This lid closes two open guide channels in an aluminium housing. Two nickel-plated steel rods, 9.25 mm square and centred 9.5 mm either side of the middle, slide against its underside.

Measure from the housing's front face, at mid-width, on the seat. The housing is 45.2 wide. A wall rises 38.9 behind the front and stands 6.46 above the seat; the lid must not rise above it. The housing has M3 threads, 7.5 deep, at x ±17.9, y 4.8 and 34.9. The customer's #6 bolts pass through at x ±18.65, y 12.7. The customer also screws a bracket to the lid with two 8-32 screws at x ±18.65, y 25.8.

A twisted rod lifts with about 42 N near y 25. The guides are greased and the air around them is dusty. Quantity: 1,000 a year.

The underside is a sliding face, so flatness and surface matter more than the 42 N, which four M3 screws carry easily. I mill it from 6061-T6 flat bar and hardcoat it with PTFE.

At 5.1 mm thick it stays 1.36 below the wall behind and gives the 8-32 threads about six turns. The counterbores are 6.35 across and 3.6 deep. They sink the 3 mm screw heads and leave 1.5 mm of metal under them.

The rear edge butts against the wall, which squares the lid up during assembly. The other edges stay inside the housing: 0.4 at the front and about 0.4 at each side, so that tolerances never leave an overhang. The bolt holes are 4.2 across. There is also a shallow 3.5 mm drill spot near the front edge.

CAD program (build123d, mm):

```python
"""Cover."""

import math
from build123d import *

STEP_Y = 38.9
EDGE = 0.25  # break on outside edges
MOUTH = 0.15  # break on the mouths of plain holes
LEAD = 0.3  # lead-in at the top of the 8-32 threads
DRILL_POINT = 118
SIDES = (1, -1)  # right and left of the middle
UNC_8_32 = (4.17, 0.794, 3.4)
SCREW_CLEAR = 3.4
MOUNT_ACROSS, MOUNT_ALONG, MOUNT_Y = 37.3, 34.1, 12.7
MOUNT_HOLES = [(s * MOUNT_ACROSS / 2, y) for y in (MOUNT_Y, MOUNT_Y + MOUNT_ALONG) for s in SIDES]
COVER_W, COVER_T, COVER_SETBACK = 44.45, 5.1, 0.4
COVER_SCREW_ACROSS, COVER_SCREW_YS = 35.8, (4.8, 34.9)
COVER_SCREWS = [(s * COVER_SCREW_ACROSS / 2, y) for y in COVER_SCREW_YS for s in SIDES]
COVER_CBORE_D, COVER_CBORE_DEPTH = 6.35, 3.6
COVER_MOUNT_D = 4.2
BRACKET_Y = 25.8  # two 8-32 UNC holes
BRACKET_HOLES = [(s * MOUNT_ACROSS / 2, BRACKET_Y) for s in SIDES]
SPOT_D, SPOT_Y = 3.5, 5.3  # shallow drill spot
HANGING = (Align.CENTER, Align.CENTER, Align.MAX)
FROM_FRONT = (Align.CENTER, Align.MIN, Align.MIN)


def point_length(d):
    """Height of a twist drill's cone."""
    return d / 2 / math.tan(math.radians(DRILL_POINT / 2))


def turned(outline):
    """A solid of revolution about z, from (radius, z) corners."""
    with BuildPart(mode=Mode.PRIVATE) as solid:
        with BuildSketch(Plane.XZ):
            with BuildLine():
                Polyline(outline, close=True)
            make_face()
        revolve(axis=Axis.Z)
    return solid.part


def through_hole(d, length, top=MOUTH, bottom=MOUTH):
    """A hole down from z = 0, chamfered at both mouths."""
    r = d / 2
    return turned([(0, 0), (r + top, 0), (r, -top), (r, bottom - length), (r + bottom, -length), (0, -length)])


def screw_seat(d, depth, length):
    """A counterbored clearance hole for an M3 socket screw."""
    r, clear = d / 2, SCREW_CLEAR / 2
    return turned([(0, 0), (r + MOUTH, 0), (r, -MOUTH), (r, -depth), (clear, -depth), (clear, -length), (0, -length)])


seat = screw_seat(COVER_CBORE_D, COVER_CBORE_DEPTH, COVER_T)
mount = through_hole(COVER_MOUNT_D, COVER_T)
tapped = through_hole(UNC_8_32[0], COVER_T, top=LEAD)
with BuildPart() as cover:
    with Locations((0, COVER_SETBACK, 0)):
        Box(COVER_W, STEP_Y - COVER_SETBACK, COVER_T, align=FROM_FRONT)
    chamfer(cover.edges().filter_by(Plane.XY), EDGE)
    for hole, places in ((seat, COVER_SCREWS), (mount, MOUNT_HOLES[:2]), (tapped, BRACKET_HOLES)):
        with Locations([(x, y, COVER_T) for x, y in places]):
            add(hole, mode=Mode.SUBTRACT)
    with Locations((0, SPOT_Y, COVER_T)):
        Cone(0, SPOT_D / 2, point_length(SPOT_D), align=HANGING, mode=Mode.SUBTRACT)

result = cover.part
```
